We need the upper body shell of a small indoor robot, 200 a year. Children lift the robot (230 g) by it. Datum: middle of its lower rim, x left, y rear, z up.

- Below: a shell 66 square, corners cut 5. Its lip reaches z 3 inside. Two arms at y −16 to 4 have outer faces at x ±31.0 and barbs to ±31.9 at z 7.6.
- Above: a lid resting at z 32.6, with like arms and barbs to ±31.7 at z 16.6. A band, 66.4 square inside, slips over the top down to z 29.2, and its corners lie on the rim.
- Face plate: 53.8 × 26.6 × 6.6, put in from above, back at y −24.4, lower edge z 5.8. Behind it a sensor board, 45 wide, 1.6 thick. Two 16 mm cans look out at x ±13, z 18.6.
- Circuit board: 58 × 1.6, rear face y 22.5, top edge z 30.6.
- USB plug, 8 × 12 upright with corners rounded by 1, through the right wall at y 11.2, z 17.1.
- Switch button, 6 mm, through the rear wall at x 0, z 0.

Everything inside comes in from above or below, so the shell is a plain tube, 66 mm square with 1.8 mm walls, printed in PLA upright on its lower rim. The window is 51 mm wide and open at the top. That lets the printer build it without a bridge. The face plate stands behind the wall and overlaps the window by 1.4 mm a side.

The plate rests on a ledge. Rails behind it and behind the sensor board keep both from moving back, and a grooved rib on each side wall guides the circuit board. Ledge and rails begin at z 3.4, clear of the lower shell's lip, and grow out of the wall at 45°, so they need no support.

The barbs catch in recesses 0.8 mm deep for the lower shell and 0.6 mm for the lid. At least 1 mm of wall is left behind them, and the outside stays smooth. The USB opening is 9 × 12.6 mm. The button's hole is 7.2 mm, half of it in this rim.

The part in CadQuery (millimetres):

```python
"""Head. It is built with its lower rim at z = 0; the constants ending in _Z are heights above the ground, where that rim is at SEAM_Z."""

import math
import cadquery as cq

PLAY = 0.2
RUN_PLAY = 0.3
LEAD_IN = 0.4
BODY = 66
CORNER = 5
WALL = 1.8
BASE_Z = 52.4
BASE_H = 25
HEAD_H = 32.6
SEAM_Z, INSIDE = BASE_Z + BASE_H, BODY / 2 - WALL
TOP_Z = SEAM_Z + HEAD_H
LIP_H = 3
SNAP_Y = -6
SNAP_W = 20
CATCH = 35
BASE_BARB = 0.9
LID_SNAP_L = 16
LID_BARB = 0.7
SNAP_YS, BASE_SNAP_Z, LID_SNAP_Z = (SNAP_Y - SNAP_W / 2, SNAP_Y + SNAP_W / 2), 85, TOP_Z - LID_SNAP_L  # edges of the snap arms of the lower shell and the lid, and the tips of their barbs
WINDOW_W, WINDOW_Z, WINDOW_CORNER = 51, 84.2, 2.2
USB_W, USB_H = 9, 12.6  # opening for a USB micro-B plug in the right wall
FACE_W, FACE_Z, FACE_BACK = 53.8, 83.2, -24.4
SENSOR_PCB = (45, 20, 1.6)
BOARD_W, BOARD_H, BOARD_T, BOARD_Y, BOARD_Z, GROOVE = 58, 50, 1.6, 22.5, 83, 2
PITCH = 2.54
SOCKET_H = 8.5
CONTROLLER_AT = (-13.2, 11.5)
USB_SOCKET = (5.6, 7.5, 2.6)  # micro-B, on the controller's underside
USB_Y = BOARD_Y - BOARD_T - SOCKET_H - PITCH + USB_SOCKET[2] / 2
BUTTON_HOLE = 7.2
SIDES = (1, -1)


def octagon(size, corner, inset=0, z=0):
    """A square with cut corners, drawn in by inset."""
    h = size / 2 - inset
    c = h - (corner - inset * (2 - math.sqrt(2)))
    points = [(h, -c), (h, c), (c, h), (-c, h), (-h, c), (-h, -c), (-c, -h), (c, -h)]
    return cq.Wire.makePolygon([cq.Vector(x, y, z) for x, y in points], close=True)


def prism(points, ys):
    """An outline in x and z, drawn through from one y to the other."""
    return cq.Workplane("XZ", origin=(0, max(ys), 0)).polyline(points).close().extrude(abs(ys[1] - ys[0]))


def barb_nose(high):
    """How far a barb's 30 degree lead-in reaches past its tip."""
    return 0.2 + high * math.sqrt(3)


def barb(side, z, way, height, play=0):
    """A snap barb at a side wall, tip at z: a lead-in toward way (1 up, -1 down), a steep catch behind."""
    root, high = INSIDE - PLAY, height + play
    points = [(root, z - way * (0.2 + high * math.tan(math.radians(CATCH)))), (root + high, z - way * 0.2), (root + high, z + way * 0.2), (root, z + way * barb_nose(high))]
    return prism([(side * x, v) for x, v in points], (SNAP_YS[0] - 4 * play, SNAP_YS[1] + 4 * play))


def board_room(origin_z, mouth, way):
    """The room of the carrier board in a shell whose origin is at origin_z, with a lead-in at the mouth; way is where the groove runs from there."""
    low, high = BOARD_Z - BOARD_H / 2 - origin_z, BOARD_Z + BOARD_H / 2 + PLAY - origin_z
    half, end = BOARD_T / 2 + PLAY, high if way > 0 else low
    side = [(half + LEAD_IN, mouth - way * 4), (half + LEAD_IN, mouth), (half, mouth + way), (half, end)]
    return (
        cq.Workplane("YZ", origin=(-BOARD_W / 2 - PLAY, BOARD_Y - BOARD_T / 2, 0))
        .polyline(side + [(-y, z) for y, z in side[::-1]])
        .close()
        .extrude(BOARD_W + 2 * PLAY)
    )


clear, sill = LIP_H + 0.4, FACE_Z - SEAM_Z  # all ribs start above the base's lip
sensor_back = FACE_BACK + SENSOR_PCB[2] + RUN_PLAY
rails = ((FACE_W / 2 - GROOVE, 1.5, (FACE_BACK + PLAY, sensor_back)), (SENSOR_PCB[0] / 2 - GROOVE, 3, (sensor_back, sensor_back + WALL)),
         (BOARD_W / 2 - GROOVE, LEAD_IN, (BOARD_Y - BOARD_T - WALL, BOARD_Y + WALL)))

sections = [octagon(BODY, CORNER, inset, z) for inset, z in ((0.3, 0), (0, 0.3), (0, HEAD_H - LEAD_IN), (LEAD_IN, HEAD_H))]
cavity = cq.Solid.extrudeLinear(octagon(BODY, CORNER, WALL), [], cq.Vector(0, 0, HEAD_H))
head = cq.Workplane(obj=cq.Solid.makeLoft(sections, True)).cut(cq.Workplane(obj=cavity))

# the face plate stands on a ledge; rails stand behind it, behind the sensor, and round the carrier board's edges
ledge = (
    cq.Workplane("YZ")
    .polyline([(-INSIDE, clear), (sill - clear - INSIDE, sill), (-INSIDE, sill)])
    .close()
    .extrude(WINDOW_W / 2, both=True)
)
head = head.union(ledge)
for s in SIDES:
    for reach, top, ys in rails:
        head = head.union(prism([(s * INSIDE, clear), (s * INSIDE, HEAD_H), (s * (reach + top), HEAD_H), (s * reach, HEAD_H - top - 0.2), (s * reach, clear + INSIDE - reach)], ys))
    head = head.cut(barb(s, BASE_SNAP_Z - SEAM_Z, 1, BASE_BARB, 0.1))
    head = head.cut(barb(s, LID_SNAP_Z - SEAM_Z, -1, LID_BARB, 0.1))
head = head.cut(board_room(SEAM_Z, clear + INSIDE - BOARD_W / 2 + GROOVE, 1))

window = (
    cq.Workplane("XZ", origin=(0, -INSIDE, 0))
    .center(0, WINDOW_Z - SEAM_Z + HEAD_H / 2)
    .rect(WINDOW_W, HEAD_H)
    .extrude(WALL)
    .edges("|Y")
    .chamfer(WINDOW_CORNER)
)
usb = (
    cq.Workplane("YZ", origin=(-INSIDE, 0, 0))
    .center(USB_Y, BOARD_Z + CONTROLLER_AT[1] - SEAM_Z)
    .rect(USB_W, USB_H)
    .extrude(-WALL)
    .edges("|X")
    .chamfer(1.2)
)
button = cq.Workplane("XZ", origin=(0, BODY / 2, 0)).circle(BUTTON_HOLE / 2).extrude(WALL, both=True)  # the switch's button

result = head.cut(window).cut(usb).cut(button)
```
